Cables and an air hose rise through the middle of an oil-filled robot waist, and need a dry passage. The lines measure 30, 12, 12, 12 and 7 mm, and twist half a turn each way.

Datum is the floor of a recess in the fixed base, 140 mm across and 11 mm deep. A bought reducer closes the recess from above, and its spigot fills the top 5 mm, which leaves 6. The reducer's bore is 110.5 mm from 6 to 39 mm up, and oil must not pass down there. Higher up, a 110 mm lip seal in the turning frame runs from 241 to 253 mm. The frame turns at up to 130 degrees a second. Your piece stands still, must not be dragged round by the seal, and has to be earthed to the base. Screws can reach the recess from below. Yearly need: 400.

The lip seal sets the outside at 110 mm. A 5 mm wall leaves a bore of 100, wide enough for the five lines to lie side by side and twist. Both ends of the bore are chamfered by 1.5 mm to spare the cables.

A foot flange of 139.9 mm centres in the recess. It is 5.8 mm thick, so the reducer seats on the base and not on the tube. Two M6 threads in it take screws from below, which stop rotation and carry the earth.

A groove 4 mm wide, 18 mm up, has a root of 105.7 mm. In the 110.5 mm bore it squeezes a 3 mm O-ring to 2.4. At 262 mm long, the tube ends 9 mm above the lip seal.

Apart from the two threads everything is concentric, so it is turned. The lip's track is then plunge-ground to Ra 0.2 to 0.8, because the spiral marks of turning can carry oil past the lip and wear it. C45 is softer than the 45 HRC usual under a lip seal, but here the lip rubs at only 0.125 m/s.

The model, in FreeCAD:

```python
"""Cable tube."""

import FreeCAD as App
import Part
from FreeCAD import Vector

LEAD_IN = 1
SLIP = 0.04
TUBE_D, TUBE_BORE, TUBE_LENGTH, TUBE_FLANGE = 110, 100, 262, 6
TUBE_GROOVE = (105.7, 18, 22)  # root, from, to
TUBE_SCREW_R = 63
WAIST_REDUCER_PILOT = 140


def section(points):
    """The half section of a round piece from corners (r, z), or (r, z, chamfer)."""
    outline = []
    for before, corner, after in zip(points[-1:] + points[:-1], points, points[1:] + points[:1]):
        at = Vector(corner[0], 0, corner[1])
        if len(corner) > 2:
            for p in (before, after):
                along = Vector(p[0], 0, p[1]) - at
                along.normalize()
                outline.append(at + along * corner[2])
        else:
            outline.append(at)
    return Part.Face(Part.makePolygon(outline + outline[:1]))


TUBE_SCREWS = [Vector(0, TUBE_SCREW_R, 0), Vector(0, -TUBE_SCREW_R, 0)]


def make_cable_tube():
    flange = WAIST_REDUCER_PILOT / 2 - SLIP
    r, top, (root, z0, z1) = TUBE_D / 2, TUBE_FLANGE - 0.2, TUBE_GROOVE
    groove = [(r, z0), (root / 2, z0), (root / 2, z1), (r, z1)]
    profile = section([(TUBE_BORE / 2, 0, 1.5), (flange, 0, LEAD_IN), (flange, top), (r, top), *groove, (r, TUBE_LENGTH, 1.5), (TUBE_BORE / 2, TUBE_LENGTH, 1.5)])
    tube = profile.revolve(Vector(0, 0, 0), Vector(0, 0, 1), 360)
    for at in TUBE_SCREWS:
        tube = tube.cut(Part.makeCylinder(6 / 2, top + 2, at - Vector(0, 0, 1)))
    return tube


result = make_cable_tube()
Part.show(result)
```
